This deck closes the top of a machine base, 950 × 1,200 mm over its tubes. A gantry's posts and a conveyor stand on it. Datum: its middle, x across, y rearward, in mm.

- Supports: 50 mm tubes round the edge and along y at x −222 and 212; a sheet partition on edge at x −130.
- Four post feet centred at x −325, 315 and y −500, 430. Each has four M8 screws at ±48, ±40, going down into tapped pads welded under the deck.
- Four conveyor feet, 38 mm across, at x −110, 147 and y −413, 473. Each is held by one M8 screw from below and carries up to 150 N.
- Grommets for cables: 32 mm at (161, −225) and (−360, 510), 60 mm at (390, 518).
- A 26 mm spare opening at (−152, 120).
- Dry hall; 60 needed yearly.

The posts' screws pull into the pads below, so the deck under them is only clamped and needn't carry their loads. The conveyor feet set the thickness. The worst one stands 40 mm from the edge of a tube: 150 N × 40 mm over a strip about 100 mm wide gives 90 MPa in 2 mm sheet, well under the 235 MPa yield of S235.

The deck is one flat laser-cut plate, 950 × 1,200 × 2 mm, flush with the frame and welded to it, the partition included.

All 20 M8 holes are 10 mm. The threads lie in other pieces, so the deck must not fight them for position; 1 mm all round takes up the welding error. The cable holes are cut to the grommets' nominal sizes.

The part in CadQuery (millimetres):

```python
"""Right deck."""

import cadquery as cq

LENGTH = 2000
DEPTH = 1200
CHANNEL_RIGHT = 1050
DECK_PLATE = 2
RIGHT_PANEL_X = (CHANNEL_RIGHT + LENGTH) / 2
POST_X, FRONT_Y, REAR_Y = (1200, 1840), 100, 1030
FOOT_HOLES = (48, 40)
PRODUCT_BELT = (1572, 0, 798)
LEG_X = (-157, 100)
LEG_Y = (187, 1073)
DECK_HOLES = {"belt": (1686, 375, 32), "spare": (1373, 720, 26), "motor": (1165, 1110, 32), "chain": (1915, 1118, 60)}


def corners(a, b):
    return [(i * a, k * b) for i in (-1, 1) for k in (-1, 1)]


def plate(long, wide, thick, holes=()):
    """A flat blank on z = 0 with (x, y, d) holes."""
    part = cq.Workplane("XY").box(long, wide, thick, centered=(True, True, False))
    for d in sorted({h[2] for h in holes}):
        part = part.pushPoints([(x, y) for x, y, size in holes if size == d]).circle(d / 2).cutThruAll()
    return part


holes = [(x + u, y + v, 10) for x in POST_X for y in (FRONT_Y, REAR_Y) for u, v in corners(*FOOT_HOLES)]
holes += [(PRODUCT_BELT[0] + x, y, 10) for x in LEG_X for y in LEG_Y] + list(DECK_HOLES.values())

result = plate(LENGTH - CHANNEL_RIGHT, DEPTH, DECK_PLATE, [(x - RIGHT_PANEL_X, y - DEPTH / 2, d) for x, y, d in holes])
```
